- Closes the pressure end of an air cylinder and holds its valves.
- Barrel: 200 mm bore, 210 mm outside, pressed on this part's face; sealed by an O-ring 195 × 3.
- Four M16 tie rods on a 175 mm square, centred on the bore.
- Behind it: a 220 mm square steel plate, from whose middle an M20 cap screw's head stands out, 30 mm across and 20 mm high.
- On one flat side: a G1/2 valve, 30 mm off the centre line, and a G1/8 pressure-sensing valve, 68 mm off on the same side. Both must reach the cylinder's inside.
- Pressure: 8 bar, 25.1 kN.
- The cylinder rides on a moving arm and trolley, so weight counts.
- 30 a year.

This is a lid with plumbing in it. The G1/2 thread is 21 mm across and enters from the side, so a 40 mm thick cap leaves about 9.5 mm of wall on each face of it. I match the 220 mm square of the plate behind. In aluminium 6061-T6 the cap weighs about 6 kg; in steel it would be about 17 kg.

Square bar is sawn to length. A spigot of 199.8 mm diameter and 10 mm length is turned on it to centre the barrel, with a groove for the O-ring.

Each side port meets a hole drilled from the spigot's face: 14 mm for the main air, 5 mm for the sensing valve. Both come out within the 200 mm bore. The sensing port keeps about 6 mm of wall to the nearest tie-rod hole.

A recess in the back, 34 mm wide and 22 mm deep, clears the screw's head and leaves 28 mm of metal under pressure.

CAD program (build123d, mm):

```python
"""Rear cap."""

from functools import cache
from build123d import *

G18, G12 = 9.73, 20.96  # pipe threads G1/8 and G1/2
CAP_SIDE, CAP_R, CAP_T, CAP_SPIGOT, CAP_PORT = 220, 20, 40, 10, -30
SENSE_PORT = -68
TIE_PITCH = 175
RAM_BORE = 200
O_RING_Z = 45
PITCH = {5: 0.8, 6: 1, 8: 1.25, 10: 1.5, 12: 1.75, 16: 2, 20: 2.5, 24: 3, G18: 0.907, G12: 1.814}
CLEAR = {5: 5.5, 6: 6.6, 8: 9, 10: 11, 12: 13.5, 16: 17.5, 20: 22}
X, Y, Z = Vector(1, 0, 0), Vector(0, 1, 0), Vector(0, 0, 1)
BOTH = (1, -1)
UP, DOWN = (Align.CENTER, Align.CENTER, Align.MIN), (Align.CENTER, Align.CENTER, Align.MAX)


def square_of(pitch):
    return [(x * pitch / 2, y * pitch / 2) for x in BOTH for y in BOTH]


def facing(point, axis, side=None):
    """A place whose z points along the axis."""
    return Location(Plane(point, side or (Y if abs(axis.X) > 0.9 else X), axis))


def holes(d, points):
    """Round holes in the sketch."""
    with Locations(*points):
        Circle(d / 2, mode=Mode.SUBTRACT)


def drill(d, depth, points, axis=Z):
    """Holes into a face that looks along the axis."""
    with Locations(*[facing(p, axis) for p in points]):
        Cylinder(d / 2, depth, align=DOWN, mode=Mode.SUBTRACT)


def tap_drill(d):
    return round((d - PITCH[d]) * 4) / 4 if d > 14 else round(d - PITCH[d], 1)


def half_section(start, outside, inside=(), lead=1):
    """Half of a turned piece from z = start; outside and inside are runs of (diameter, z at its end). Free corners get a lead-in, grooves stay square."""

    def wall(runs, sign):
        points, low = [], start
        for k, (d, high) in enumerate(runs):
            for z, beyond, way in ((low, runs[:k][::-1], 1), (high, runs[k + 1 :], -1)):
                free = d and all(sign * (d - other) > 0 for other, _ in beyond)
                size = min(lead, 0.2 * abs(d - beyond[0][0]) if beyond else lead, 0.4 * (high - low))
                points += [(d / 2 - sign * size, z), (d / 2, z + way * size)][::way] if free else [(d / 2, z)]
            low = high
        return points

    with BuildSketch(Plane.XZ) as section:
        Polygon(*wall(outside, 1), *wall(inside or [(0, outside[-1][1])], -1)[::-1], align=None)
    return section.sketch


def cylinder_cap():
    """A square cap with a spigot, an O-ring groove and a G1/2 port."""
    top = CAP_T + CAP_SPIGOT
    with BuildPart() as cap:
        with BuildSketch():
            RectangleRounded(CAP_SIDE, CAP_SIDE, CAP_R)
            holes(CLEAR[16], square_of(TIE_PITCH))
        extrude(amount=CAP_T)
        revolve(half_section(CAP_T, [(RAM_BORE - 0.2, O_RING_Z - 2), (RAM_BORE - 5, O_RING_Z + 2), (RAM_BORE - 0.2, top)], lead=0.5), axis=Axis.Z)
        Cylinder(RAM_BORE / 2 - 0.1, CAP_T + 1, align=UP)
        port = [(CAP_PORT, CAP_SIDE / 2, CAP_T / 2)]
        drill(G12, 14, port, Y)
        drill(tap_drill(G12), 50, port, Y)
        drill(14, top - CAP_T / 2, [(CAP_PORT, 72, top)])
    return cap.part


@cache
def make_rear_cap():
    with BuildPart() as cap:
        add(cylinder_cap())
        drill(34, 22, [(0, 0, 0)], -Z)  # room for the M20 screw's head
        port = [(SENSE_PORT, CAP_SIDE / 2, CAP_T / 2)]  # for the load sensing valve
        drill(G18, 9, port, Y)
        drill(tap_drill(G18), 60, port, Y)
        drill(5, CAP_T / 2 + CAP_SPIGOT, [(SENSE_PORT, 56, CAP_T + CAP_SPIGOT)])
    return cap.part


result = make_rear_cap()
```
